This shaft carries one drive wheel of an indoor robot and takes its torque from a hollow gearbox output. All positions are measured from its gearbox end.

- Gearbox bore 14 mm, 22 mm deep, of which the shaft fills 20 mm, with a 5 × 5 × 16 parallel key.
- Two ball bearings, 20 mm bore, at 22 to 34 and 40 to 52 mm. Their inner rings are 27 mm outside and must be held apart. A wave spring at 21 to 22 mm presses on the first bearing's outer ring.
- A seal lip runs on 20 mm diameter at 53 to 58 mm.
- The wheel's clamp has an 18 mm bore and grips from 64 to 84 mm; the hub's back face lies at 60.
- A cap rests on the outer end, at 93 mm; its M6 screw reaches 9 mm in.
- Wheel load 1,200 N at 78 mm, shock included; torque 22 Nm peak.
- Floors are mopped daily. 120 a year.

Bending is greatest at the outer bearing: 1,200 N × 32 mm over 785 mm³ is 49 MPa. Torsion in the 14 mm end is at most 84 MPa, counting only the 11 mm core under the keyseat. C45 takes both without hardening. The seal does not: beside mopped floors its lip needs a track of at least 45 HRC, and soft C45 has about 200 HB, under 20 HRC. So, before the shaft is ground, it is induction-hardened to 55 HRC from 53 to 58 mm. Outside the seal bare C45 would also rust, so the finished shaft is blackened and oiled, which leaves the seats their size.

The shaft is turned from both ends and steps up from 14 to 20 mm, then down to 18 for the wheel, so each part slides on from its own side. A 25 mm collar, 6 mm wide, keeps the bearings apart; it stays below the inner rings' 27 mm and cannot rub on the outer rings.

The keyseat is 3 mm deep. At peak torque the key presses with 3,100 N on 11 × 2.5 mm of its flank, 113 MPa. It is milled before grinding. Then all four seats are ground in one holding, so that gearbox, bearings and wheel run true to each other. The 20 mm seats are 0.01 mm over size, for a press fit in the inner rings.

The outer end has an M6 thread, 13 mm deep.

The seats take up the whole length but for the collar, so a chuck or a dog would cover one of them. To grind all seats in one holding, the shaft runs between centres, and a face driver turns it by its gearbox end. That end has a 60° centre, 4 mm wide, with a 2 mm pilot, 5 mm deep in all; the mouth of the thread has a 60° countersink, 9 mm wide. The countersink meets the thread's 5 mm core 3.5 mm deep and leaves the cap's screw 5.5 mm of full thread.

CAD program (FreeCAD, mm):

```python
"""Axle."""

import math

import FreeCAD as App
import Part
from FreeCAD import Vector

WHEEL_B = 30
TRACK = 480
CARRIER_X = 180
PILOT = 3
BEARING_BORE = 20
BEARING_B = 12
BEARING_GAP = 6
WAVE = (34, 41, 1)  # wave spring as fitted, 3 high when free; it takes up the stack's tolerance
KEY_END, KEY, KEY_DEPTH = 21, (5, 16), 3  # DIN 6885 key on a 14 shaft
AXLE_X, HUB_X = CARRIER_X + PILOT - KEY_END, TRACK / 2 - WHEEL_B / 2 - 3
LOCK_BORE = 18
DISH_Z = 25
CAP_H = 12
CAP_T = 3
AXLE_L, AXLE_TAP = HUB_X - AXLE_X + DISH_Z - 1 + CAP_H - CAP_T, 13
AXLE_COLLAR = KEY_END + WAVE[2] + BEARING_B
AXLE_SEATS = [  # diameter, from, to: gearbox, both bearings, wheel
    (13.99, 0, KEY_END), (BEARING_BORE + 0.01, KEY_END, AXLE_COLLAR),
    (BEARING_BORE + 0.01, AXLE_COLLAR + BEARING_GAP, HUB_X - AXLE_X), (LOCK_BORE - 0.02, HUB_X - AXLE_X, AXLE_L)]
PITCH = {3: 0.5, 4: 0.7, 5: 0.8, 6: 1, 8: 1.25, 10: 1.5, 12: 1.75}
LEAD_IN = 0.5
CENTRE, TAP_CENTRE = (2, 4, 5), 9  # 60° centres for grinding: pilot, width and depth in the gearbox end; width at the thread's mouth


def blind_thread(shape, d, place, depth):
    """A tapped hole, with the core drilled three pitches further."""
    down = Vector(0, 0, -1)
    shape = shape.cut(Part.makeCylinder(d / 2, depth, place, down))
    return shape.cut(Part.makeCylinder((d - PITCH[d]) / 2, depth + 3 * PITCH[d], place, down))


def profile(*points):
    """Half section (radius, height) of a round piece."""
    corners = [Vector(r, 0, z) for r, z in points]
    return Part.Face(Part.makePolygon(corners + corners[:1]))


(drive, _, inner), (seat, _, collar), (_, outer, shoulder), (wheel, _, end) = [(d / 2, z0, z1) for d, z0, z1 in AXLE_SEATS]
c = LEAD_IN
# The seal's track, 53 to 58, is induction-hardened to 55 HRC before grinding; the finished shaft is blackened and oiled
axle = profile((0, 0), (drive - c, 0), (drive, c), (drive, inner), (seat - c, inner), (seat, inner + c), (seat, collar), (12.5, collar), (12.5, outer),
               (seat, outer), (seat, shoulder - 0.3), (seat - 0.3, shoulder), (wheel, shoulder), (wheel, end - c), (wheel - c, end), (0, end)
               ).revolve(Vector(0, 0, 0), Vector(0, 0, 1), 360)

x, r = 7 - KEY_DEPTH, KEY[0] / 2
low, high = (KEY_END - KEY[1]) / 2, (KEY_END + KEY[1]) / 2
keyway = Part.Wire([
    Part.LineSegment(Vector(x, r, low + r), Vector(x, r, high - r)).toShape(),
    Part.Arc(Vector(x, r, high - r), Vector(x, 0, high), Vector(x, -r, high - r)).toShape(),
    Part.LineSegment(Vector(x, -r, high - r), Vector(x, -r, low + r)).toShape(),
    Part.Arc(Vector(x, -r, low + r), Vector(x, 0, low), Vector(x, r, low + r)).toShape()])
axle = axle.cut(Part.Face(keyway).extrude(Vector(KEY[0], 0, 0)))

top = Vector(0, 0, end)
axle = blind_thread(axle, 6, top, AXLE_TAP)
slope = math.tan(math.radians(60 / 2))
axle = axle.cut(Part.makeCylinder(CENTRE[0] / 2, CENTRE[2]))
axle = axle.cut(Part.makeCone(CENTRE[1] / 2, 0, CENTRE[1] / 2 / slope))
axle = axle.cut(Part.makeCone(TAP_CENTRE / 2, 0, TAP_CENTRE / 2 / slope, top, Vector(0, 0, -1)))

result = axle.removeSplitter()
Part.show(result)
```
